Upper housing of a robot vacuum cleaner, 60,000 a year. Datum: floor under the centre, y forward, z up, mm.

- Chassis: meets it at z 42, radius 175. Its posts end at z 62 at (±100, −98), (±150, 20), (±31, 130).
- Deck: z 82, under lid, panel and handle.
- Lid pins: (±88, 43.5, 84.5).
- Handle pins: (±118, 68, 85), 30 N upward each. The handle stops upright, taking 95 N a side and pulling each pin forward with about 100 N. Folded, it covers radius 120 to 145, with finger room at the rear.
- Bin: lifts out through x ±67.5, y −58 to 42; catches grip that edge from below.
- Panel board: x ±83, y 72 to 106; a nose of x ±22 goes on to y 140. The panel's screws come from below at (±86, 59) and (±62, 120).
- Latch 9 x 7 at (0, −67); scent cup Ø13 at (40, −68.5).
- Lamps 26 x 12, 80.5° either side of the nose, z 51.
- Bumper: inner radius 153 about (0, 4), moves back 5.
- Fan air leaves at the rear.

So many openings and seats in one visible skin call for a moulding, here in ABS with 2.4 mm walls that lean by at least 1 degree. Nearly everything draws straight up or down. The seven vent slots a side are cut upright through the rear shoulder, so they need no slides. Side cores form only the lamp holes and the pin holes in the four ears.

The finger recess goes 13.6 mm below the deck. The handle's ears stand partly over the openings that let the handle swing. Each has 7.3 x 5.4 mm of foot on the deck, and 30 N acting 7.3 mm from its middle gives about 5 MPa, which ABS carries easily. The forward pull, 3 mm above the deck, bends the foot the other way. Walls under the deck stop the handle upright, and gussets behind them carry the 95 N.

The nose stays at a radius of about 149, which leaves the bumper some 3 mm when it is pushed in. Ribs 1.4 mm thick stiffen the edges beside the bin's opening.

CAD program (CadQuery, mm):

```python
"""Top shell."""

import math
import cadquery as cq

SIDES = (1, -1)  # right, left
WALL = 2.4  # shells and chassis
PLATE = 2  # lids, covers and gear cases
THIN = 1.8  # skirts and small walls
RIB = 1.4
DRAFT = 1  # degrees, walls
RIB_DRAFT = 0.6  # degrees, ribs and bosses
SHUT_OFF = 3  # degrees, edges where the halves of a mould meet
CORNER = WALL / 2
ROOT = 0.5
LAP, LAP_H, LAP_GAP = 1.1, 2, 0.15  # lip where two shells meet
BOSS = 6.2
PILOT = 2.35
SMALL_CLEAR = 2.5
SNAP_PLAY = 0.1
FLOOR, SPLIT, DECK, TOP = 10, 42, 82, 90  # underside, seam, deck, lid
CEILING = DECK - WALL
BODY_R, SHOULDER, SHELL_LEAN = 175, 26, 3.5
NOSE_R, NOSE_EDGE, NOSE_ANGLE = 148.5, 62, 58  # the shell's wall behind the bumper, its lower edge, and where that ends
CUT_Y, CUT_ANGLE = 133, 26  # the shells step in along this swept-back line
VENTS, VENT_X, VENT_PITCH, VENT_W = 7, 94, 7.8, 3.5
VENT_R, LAST_VENT_R, VENT_SILL = 157, 163, 54
GRIP_R, GRIP_Y, GRIP_Z = 141, -93, 68.4  # finger recess under the handle
LENS_ANGLE = 80.5
LENS_Z = 51
LENS_L = 26
LENS_H = 12
SHELL_POSTS = [(100, -98), (150, 20), (31, 130)]  # and mirrored
POST_TOP = 62
CURTAIN_Y, CURTAIN_T = -61, 1.6  # ribs across shell and chassis that keep the exhaust behind the wheels, at the vents
RING_OUT = 145
RING_END = 51.5
RING_GAP = 1.2
HANDLE_Y = 68
HANDLE_Z = 85.1
HANDLE_EAR_X, HANDLE_EAR_W, HANDLE_EAR_R, LUG, LUG_PLAY = 114.9, 5.4, 2.7, 1.6, 0.3  # an ear on the deck between two lugs in the handle
HANDLE_WAY_Y, HANDLE_STOP_Y, HEEL = 64.3, 64.1, (15, 19.5)  # openings in the deck; the heel ahead of the pin meets a stop under it
GUSSET_BLEND = 20  # radius where the stop's gusset runs out into its low rib over the wheel well
LID_W = 185
HINGE_Y = 43.5
HINGE_Z = 84.5
HINGE_R = 2.9
HINGE_GAP_Y = 40.3
EAR_X = 86.4
EAR_W = 4
EAR_FOOT = DECK - 0.4
HINGE_PIN = 2
LATCH_Y = -67
LATCH_L = 9
LATCH_W = 7
SCENT = (40, -68.5)
SCENT_D = 13
PANEL_REAR = 52.6
PANEL_SCREWS, PANEL_SCREW_SEAT = [(86, 59), (62, 120)], 0.6  # and mirrored
PANEL_BOARD = (-83, 83, 72, 106)
PANEL_BOARD_NOSE = (22, 140)
MOTOR_WELL = (100, 151.5, -64.5, -34)
PIVOT_WELL = (79, 121, -72, -34)
MOTOR_ROOF = 56
HATCH = (-67.5, 67.5, -58, 42)


def sin(angle):
    return math.sin(math.radians(angle))


def cos(angle):
    return math.cos(math.radians(angle))


def tan(angle):
    return math.tan(math.radians(angle))


def polar(r, angle):
    """The point at r, the angle being taken from straight ahead toward the right."""
    return r * sin(angle), r * cos(angle)


def mirrored(points):
    return [(s * x, y) for x, y in points for s in SIDES]


def group(parts):
    """Several parts on one workplane."""
    return cq.Workplane().newObject([part.val() for part in parts])


def rect(x0, x1, y0, y1, r=0, grow=0):
    outline = (
        cq.Sketch()
        .push([((x0 + x1) / 2, (y0 + y1) / 2)])
        .rect(abs(x1 - x0) + 2 * grow, abs(y1 - y0) + 2 * grow)
        .reset()
    )
    return outline.vertices().fillet(r + grow).reset() if r else outline


def shape(points, rounds=None):
    """A polygon; rounds gives the radius at some of its corners, by their number."""
    outline = cq.Sketch().polygon([*points, points[0]]).reset()
    for k, r in (rounds or {}).items():
        outline = outline.vertices(cq.selectors.NearestToPointSelector((*points[k], 0))).fillet(r).reset()
    return outline


def pad(outline, z0, z1, draft=RIB_DRAFT):
    """The outline drawn from z0 to z1; it narrows on the way."""
    feature = cq.Workplane("XY").placeSketch(outline).extrude(abs(z1 - z0), taper=draft)
    return (feature if z1 > z0 else feature.mirror("XY")).translate((0, 0, z0))


def block(x0, x1, y0, y1, z0, z1, r=0, draft=RIB_DRAFT, grow=0):
    return pad(rect(x0, x1, y0, y1, r, grow), z0, z1, draft)


def post(x, y, d, z0, z1, draft=RIB_DRAFT):
    """A round boss or cored hole, d across at z0."""
    height = abs(z1 - z0)
    cone = cq.Solid.makeCone(d / 2, d / 2 - height * tan(draft), height, cq.Vector(x, y, z0), cq.Vector(0, 0, z1 - z0))
    return cq.Workplane(obj=cone)


def rod(start, end, d):
    way = cq.Vector(*end) - cq.Vector(*start)
    return cq.Workplane(obj=cq.Solid.makeCylinder(d / 2, way.Length, cq.Vector(*start), way))


def bore(x, y, d, z0, z1):
    return rod((x, y, z0), (x, y, z1), d)


def turned(points, rounds=None):
    """A profile of (r, z), revolved about the upright through the origin."""
    feature = cq.Workplane("XZ").placeSketch(shape(points, rounds)).revolve(360, (0, 0, 0), (0, 1, 0))
    return feature.rotate((0, 0, 0), (0, 0, 1), -90)


def across(points, x0, x1, rounds=None):
    """A profile of (y, z), drawn from x0 to x1."""
    return cq.Workplane("YZ", origin=(x0, 0, 0)).placeSketch(shape(points, rounds)).extrude(x1 - x0)


def corners(part, inside=True):
    """The sharp inside corners of a part, or its sharp outside edges."""
    body, sharp = part.val(), []
    for edge in body.Edges():
        middle = edge.positionAt(0.5)
        normals = [face.normalAt(middle) for face in edge.ancestors(body, "Face").Faces()]
        if len(normals) != 2 or normals[0].cross(normals[1]).Length <= sin(20):
            continue
        # a step off one face and back behind the other ends in material only at an inside corner
        if body.isInside(middle + (normals[0] - normals[1]) * 0.01) == inside:
            sharp.append(edge)
    return sharp


def blended(part, features, r=ROOT):
    """The part with the features on it, and a fillet in each corner that they make."""
    before = [edge.positionAt(0.5) for edge in corners(part)]
    whole = part.union(features)
    return whole.newObject([edge for edge in corners(whole) if edge.positionAt(0.5) not in before]).fillet(r)


def pin_hole(s, x0, x1, y, z, d):
    """A hole across the robot, on the side s."""
    return rod((s * x0, y, z), (s * x1, y, z), d)


def swept_back(apex, reach=220):
    """All that lies behind two lines which run out and back from (0, apex)."""
    tip = apex - reach * tan(CUT_ANGLE)
    return shape([(0, apex), (-reach, tip), (-reach, -reach), (reach, -reach), (reach, tip)])


def nose_sector(shift):
    """The sector between the handle's ends, widened by shift on both sides."""
    apex, (x, y) = -shift / sin(RING_END), polar(260, RING_END)
    return shape([(0, apex), (x, apex + y), (-x, apex + y)])


def shell_body(inset):
    """The top shell as a solid, or with inset the room inside it."""
    low, top = SPLIT - inset, DECK - inset
    side = lambda z: (BODY_R - inset - (z - SPLIT) * tan(SHELL_LEAN), z)
    plan = pad(swept_back(CUT_Y - inset / cos(CUT_ANGLE)), FLOOR, TOP, DRAFT).union(
        post(0, 0, 2 * (NOSE_R - inset + (DECK - FLOOR) * tan(DRAFT)), FLOOR, TOP, DRAFT)
    )

    floor = GRIP_Z - inset
    wall = lambda z: (GRIP_R + inset - 3 + 3.5 * (z - floor) / (DECK + 2 - floor), z)
    brim, blend = ([wall(top), (RING_OUT + WALL, top)], {2: CORNER}) if inset else ([], {})
    slope = [(GRIP_Y - 4 + inset / 2, DECK - 1.5 - inset), (GRIP_Y - 12.6 + inset / 2, floor)]
    recess = turned(
        [(0, floor), wall(floor), *brim, wall(DECK + 2), (0, DECK + 2)], {1: 5 + inset, **blend}
    ).intersect(
        across(
            [(GRIP_Y + 8, DECK + 3 - inset), *slope, (-BODY_R, floor), (-BODY_R, TOP), (GRIP_Y + 8, TOP)],
            -BODY_R,
            BODY_R,
            {1: 9 - inset, 2: CORNER + inset},
        )
    )

    return (
        turned([(0, low), side(low), side(top), (0, top)], {2: SHOULDER - inset})
        .rotate((0, 0, 0), (0, 0, 1), 180)
        .intersect(plan)
        .cut(recess)
    )


def shell_room():
    """The room in the top shell, with the corners of the nose rounded."""
    room = shell_body(WALL)
    edges = []
    for edge in corners(room, False):
        middle = edge.positionAt(0.5)
        if middle.y > 0 and middle.z > SPLIT - WALL + 0.001:
            edges.append(edge)
    return room.newObject(edges).fillet(CORNER)


def nose_opening():
    """Behind the bumper the shell's wall stops short of the chassis. Its ends are cut square, and lean as a shut-off does."""
    x, y = polar(BODY_R - 15, NOSE_ANGLE)
    return pad(shape([(0, 0), (x, y), (x, BODY_R), (-x, BODY_R), (-x, y)]), SPLIT - 1, NOSE_EDGE, SHUT_OFF)


def shell_rebate():
    return bore(0, 0, 2 * (BODY_R - WALL + LAP + LAP_GAP), SPLIT, SPLIT + LAP_H + LAP_GAP).intersect(
        pad(swept_back(CUT_Y - 2 * WALL), SPLIT - 1, NOSE_EDGE, 0)
    )


def vent_slots():
    slots = []
    for k in range(VENTS):
        x = VENT_X + k * VENT_PITCH
        y = -math.sqrt((VENT_R if k < VENTS - 1 else LAST_VENT_R) ** 2 - x * x)
        slots += [block(s * x - VENT_W / 2, s * x + VENT_W / 2, y - 45, y, DECK + 1, VENT_SILL, 1.5, grow=0.1) for s in SIDES]
    return slots


def lens_core(s):
    """The opening for a side lens, drawn straight out to the side."""
    x, y = polar(BODY_R - WALL, LENS_ANGLE)
    plane = cq.Plane(origin=(s * (x - 5), y, LENS_Z), xDir=(0, 1, 0), normal=(s, 0, 0))
    return cq.Workplane(plane).ellipse(LENS_L / 2 + 0.2, LENS_H / 2 + 0.05).extrude(45)


def panel_board_outline(grow=0):
    x0, x1, y0, y1 = (v + g * grow for v, g in zip(PANEL_BOARD, (-1, 1, -1, 1)))
    x, y = (v + grow for v in PANEL_BOARD_NOSE)
    return shape([(x0, y0), (x1, y0), (x1, y1), (x, y1), (x, y), (-x, y), (-x, y1), (x0, y1)], dict.fromkeys(range(8), 2))


def panel_screw_seats():
    return [post(x, y, 4.8, CEILING, CEILING + PANEL_SCREW_SEAT) for x, y in mirrored(PANEL_SCREWS)]


def ear(s, x, width, y, z, r, length):
    """Stands on the deck and carries the pin of lid or handle. Its sides lean as a shut-off does."""
    low, high = EAR_FOOT, z + r
    return (
        across([(y - length, low), (y + r, low), (y + r, high), (y - 4, high)], -BODY_R, BODY_R, {1: 2.5, 2: 2.5})
        .intersect(block(s * x, s * (x + width), y - 2 * length, y + length, low, TOP, draft=SHUT_OFF))
        .cut(pin_hole(s, x - 1, x + width + 1, y, z, HINGE_PIN + 0.2))
    )


half, stop, foot = LID_W / 2, HANDLE_EAR_X - LUG_PLAY - LUG / 2, HANDLE_Z - HEEL[1] - 0.6
bosses = lambda places: [post(x, y, BOSS + 0.4, DECK, POST_TOP) for x, y in mirrored(places)]
mid_wall = shell_body(WALL / 2)

gusset = [(10, CEILING), (10, CEILING - 3.5), (42, CEILING - 3.5), (60, foot), (HANDLE_STOP_Y - 1, foot), (HANDLE_STOP_Y - 1, CEILING)]
curtain = ((PIVOT_WELL[0] - PLATE, MOTOR_ROOF + WALL + 0.4), (MOTOR_WELL[1] + WALL + 0.6, SPLIT + LAP_H + 0.3))
webs = (
    across(gusset, -BODY_R, BODY_R, {2: GUSSET_BLEND})
    .intersect(group([block(s * stop - LUG / 2, s * stop + LUG / 2, 12, HANDLE_Y, CEILING, foot) for s in SIDES]))  # gussets of the handle's stops
    .union(group([block(s * x, s * BODY_R, CURTAIN_Y, CURTAIN_Y + CURTAIN_T, CEILING, z) for s in SIDES for x, z in curtain]))
    .union(group(bosses(SHELL_POSTS[1:])))
    .intersect(mid_wall)
)

stops = ((half, RING_OUT, CEILING - 6), (stop - 3, stop + 3, foot))  # the wall that carries the handle's stop, and the stop itself
ribs = (
    block(-half, half, 66, 66 + RIB, CEILING, CEILING - 3)
    .union(group([block(s * 72, s * (72 + RIB), -75, 36, CEILING, CEILING - 3.5) for s in SIDES]))  # beside the hatch
    .union(group([block(s * 106, s * (106 + RIB), -96, -44, CEILING, CEILING - 4) for s in SIDES]))
    .union(group(bosses(SHELL_POSTS[:1])))  # on the slope of the finger recess
    .union(group([block(s * x0, s * x1, HANDLE_STOP_Y - RIB - 0.2, HANDLE_STOP_Y, CEILING, z) for s in SIDES for x0, x1, z in stops]))
    .intersect(mid_wall)
)

handle_ways = (
    bore(0, 0, 2 * RING_OUT + 0.8, CEILING - 1, DECK)
    .intersect(group([block(s * (half + 1.3), s * RING_OUT, HANDLE_WAY_Y, RING_OUT, CEILING - 1, DECK, draft=0) for s in SIDES]))
    .cut(pad(nose_sector(-RING_GAP / 2), CEILING - 2, TOP, 0))
)

# openings under lid and panel
outlines = [
    rect(*HATCH, 3),
    rect(-half - 0.6, half + 0.6, HINGE_GAP_Y, PANEL_REAR + 0.6),
    *[rect(s * (half - THIN - 0.2), s * (half + 0.6), HINGE_GAP_Y - 3, HINGE_Y) for s in SIDES],
    panel_board_outline(1),
    rect(-LATCH_L / 2, LATCH_L / 2, LATCH_Y - LATCH_W / 2, LATCH_Y + LATCH_W / 2, grow=SNAP_PLAY),
]
openings = [pad(outline, CEILING, DECK, 0) for outline in outlines]
openings.append(bore(*SCENT, SCENT_D + 0.2, CEILING, DECK))
openings += [bore(x, y, SMALL_CLEAR, CEILING, DECK) for x, y in mirrored(PANEL_SCREWS)]

shell = (
    blended(shell_body(0).cut(shell_room()), webs)
    .union(ribs)
    .cut(group([nose_opening(), shell_rebate()]))
    .cut(group(vent_slots() + [lens_core(s) for s in SIDES]))
    .cut(group(openings))
    .cut(handle_ways)
    .cut(group(panel_screw_seats()))
)
for s in SIDES:
    shell = shell.union(ear(s, EAR_X, EAR_W, HINGE_Y, HINGE_Z, HINGE_R, 14))
    shell = shell.union(ear(s, HANDLE_EAR_X, HANDLE_EAR_W, HANDLE_Y, HANDLE_Z, HANDLE_EAR_R, 11))
shell = shell.cut(
    group([post(x, y, PILOT, POST_TOP, CEILING - (6 if y < GRIP_Y else 1)) for x, y in mirrored(SHELL_POSTS)])  # shorter under the finger recess
)

result = shell
```
